- Three of these in a row hold down the lower run of a crawler's toothed belt, between two side plates.
- Axle: fixed, 8 mm across, with its centre 13 mm above the tips of the belt's teeth. Axles stand 50 mm apart.
- Plates: 53 mm between their faces.
- Belt: 50 mm wide. A guide rib on its midline is 8 mm wide and stands 3.5 mm above the teeth; the rollers must help to keep the belt from wandering.
- Load: up to 325 N on one roller, when it alone stands on a weld bead.
- Speed: belt at 8 mm/s for an hour, then 160 mm/s for three minutes.
- Grease would collect rust and mud, so none is used.
- 60 a year.

With no grease and plenty of water, a plain acetal roller on its steel axle is simpler than two sealed bearings. I turn it from black bar.

The axle's height fixes the diameter at 26 mm. The length is 52 mm, which covers the belt and leaves 1 mm of end play between the plates. The bore is 8.2 mm, so the roller stays free with some grit in it.

The worst load gives 325 / (8 × 52) = 0.8 MPa in the bore. At 160 mm/s of belt the bore slides at 160 × 8 / 26, about 50 mm/s. The product is 0.04 MPa m/s, modest for dry acetal, and it lasts only a few minutes at a time.

A groove in the middle, 8.6 mm wide and 4 mm deep, guides the rib with 0.3 mm at each side and 0.5 mm under it. It leaves 4.9 mm of wall over the bore. The outer edges are chamfered by 0.5 mm.

The model, in CadQuery:

```python
"""Roller."""

import cadquery as cq

LEAD = 0.5  # lead-in chamfer
RIB_H = 6
RIB_GROOVE = 8.6
TOOTH_H = 2.5
ROLLER_D = 26
ROLLER_W = 52
ROLLER_BORE = 8.2

RIB_GROOVE_DEPTH = RIB_H - TOOTH_H + 0.5

# groove for the belt's guide rib
groove = (
    cq.Workplane("XY", origin=(0, 0, -RIB_GROOVE / 2))
    .circle(ROLLER_D)
    .circle(ROLLER_D / 2 - RIB_GROOVE_DEPTH)
    .extrude(RIB_GROOVE)
)

roller = (
    cq.Workplane("XY", origin=(0, 0, -ROLLER_W / 2))
    .circle(ROLLER_D / 2)
    .circle(ROLLER_BORE / 2)
    .extrude(ROLLER_W)
    .faces("|Z")
    .edges()
    .chamfer(LEAD)
    .cut(groove)
)

result = roller
```
